A desktop equipment rack needs 3,000 right-hand base brackets a year, each holding one post that leans back 5° and carries 206 N, acting 140 mm behind the post's lower front edge. From that edge, measured level and upright, the post's flat outer side has M5 threads 19.2 back, 7.4 up and 23.1 back, 52.2 up; its heel ends level, 5.5 mm below the edge and about 35 to 53 mm back; and a step facing rearward, 3 to 9 mm inward of the outer side, lies 37 mm behind the leaning front face. Two push-in feet per bracket have 16 mm pads and 6.8 mm stems that grip 1.5 mm; a crossbar flange fills the first 8 mm behind the edge, below the post, and the equipment reaches 269 mm back, no lower than 25 mm above the edge. The post is earthed, and the bracket is bonded to it by its two M5 screws, each with a 10 mm toothed washer under the head.

The bracket has to carry the post's heel, stop it from tipping back and spread the load to two feet. I punch it from 1.5 mm S235, which suits the feet's grip, fold it three times and powder coat it, but for a bare 12 mm land round each screw hole on the outer face, where the toothed washer makes contact, up to 0.55 mm off centre.

The web is 75 mm high, so that the top lip can prop the post's step well above the heel. The lip therefore begins exactly at the back of the step. The sole is 30 mm wide with a 7 mm turned-up edge, and starts 11 mm back, clear of the crossbar. Relief slots 1.5 mm wide free the front ends of the sole's and the lip's bends.

At 288 mm the bracket outreaches the equipment. With feet at 26 and 274 mm, the rear one carries 206 × 114 / 248 = 95 N. Behind the post that gives 21 N m, only about 8 MPa. The screw holes are 5.8 mm, because sole and lip place the post. The front edge leans with the post, 1.5 mm behind its face.

CAD program (CadQuery, mm):

```python
"""Right bracket. Origin: on outer face and underside, level with the post's lower front edge."""

import cadquery as cq
from math import cos, radians, sin, tan

T = 1.5  # sheet gauge
BEND_R = 1.5
CORNER_R = 4
LIP_CORNER_R = 2  # free corners of the narrow flanges
RELIEF_W = 1.5  # slot where a flange ends
RELIEF_DEPTH = 4  # from the flange's outer face
LEAN = 5
POST_RISE = 7  # above the bracket's underside
WEB_D = 37
SIDE_SCREWS = [(WEB_D / 2, h) for h in (9, 54)]
BRACKET_L = 288
BRACKET_H = 75
SOLE_W = 30
LIP_W = 7
SOLE_START = 11  # behind the crossbar's bottom flange
LIP_START = WEB_D / cos(radians(LEAN)) + (BRACKET_H - POST_RISE) * tan(radians(LEAN))
LIP_END = BRACKET_L - (BRACKET_H - 2 * RELIEF_DEPTH) * tan(radians(LEAN))  # the tail slants as much as the nose, but the other way
NOSE_LOW, NOSE_TOP = 1.5, 74.5
NOSE_BACK = 1.5  # the slanted front edge lies so far behind the post's face
FOOT_YS = (26, 274)
FOOT_IN = 11  # from the outer face
FOOT_HOLE_D = 7
BRACKET_HOLE_D = 5.8  # ISO 273 coarse, as sole and lip place the post


def on_bracket(depth, height):
    """A place on the leaning post, as length and height on the bracket."""
    c, s = cos(radians(LEAN)), sin(radians(LEAN))
    return depth * c + height * s, POST_RISE + height * c - depth * s


def nose_y(height):
    """The bracket's front edge, parallel to the post."""
    y, z = on_bracket(NOSE_BACK, 0)
    return y + (height - z) * tan(radians(LEAN))


BRACKET_HOLES = [on_bracket(*place) for place in SIDE_SCREWS]

low, high = RELIEF_DEPTH, BRACKET_H - RELIEF_DEPTH
outer_r = BEND_R + T

# web, with a nose that leans with the post
reliefs = (
    cq.Workplane("YZ")
    .pushPoints([(SOLE_START - RELIEF_W / 2, 0), (LIP_START - RELIEF_W / 2, BRACKET_H)])
    .slot2D(2 * RELIEF_DEPTH, RELIEF_W, 90)
    .extrude(-T)
)
web = (
    cq.Workplane("YZ")
    .polyline([(nose_y(NOSE_LOW), NOSE_LOW), (SOLE_START, NOSE_LOW), (SOLE_START, low), (BRACKET_L, low),
               (LIP_END, high), (LIP_START, high), (LIP_START, NOSE_TOP), (nose_y(NOSE_TOP), NOSE_TOP)])
    .close()
    .pushPoints(BRACKET_HOLES)
    .circle(BRACKET_HOLE_D / 2)
    .extrude(-T)
    .edges("|X").edges(">Z").edges("<Y").fillet(CORNER_R)
    .edges("|X").edges("<Y").fillet(LIP_CORNER_R)
    .cut(reliefs)
)

# sole with its turned-up edge, and top lip
sole = (
    cq.Workplane("XZ", origin=(0, SOLE_START, 0))
    .moveTo(0, low)
    .vLineTo(outer_r)
    .tangentArcPoint((-outer_r, -outer_r))
    .hLineTo(outer_r - SOLE_W)
    .tangentArcPoint((-outer_r, outer_r))
    .vLineTo(LIP_W)
    .hLine(T)
    .vLineTo(outer_r)
    .tangentArcPoint((BEND_R, -BEND_R))
    .hLineTo(-outer_r)
    .tangentArcPoint((BEND_R, BEND_R))
    .vLineTo(low)
    .close()
    .extrude(-(BRACKET_L - SOLE_START))
    .edges("|X").edges(">Z").fillet(LIP_CORNER_R)
)
lip = (
    cq.Workplane("XZ", origin=(0, LIP_START, 0))
    .moveTo(0, high)
    .vLineTo(BRACKET_H - outer_r)
    .tangentArcPoint((-outer_r, outer_r))
    .hLineTo(-LIP_W)
    .vLine(-T)
    .hLineTo(-outer_r)
    .tangentArcPoint((BEND_R, -BEND_R))
    .vLineTo(high)
    .close()
    .extrude(-(LIP_END - LIP_START))
    .edges("|Z").edges("<X").edges(">Y").fillet(LIP_CORNER_R)
)

# holes for the feet
foot_holes = (
    cq.Workplane("XY")
    .pushPoints([(-FOOT_IN, y) for y in FOOT_YS])
    .circle(FOOT_HOLE_D / 2)
    .extrude(T)
)

result = web.union(sole).union(lip).cut(foot_holes)
```
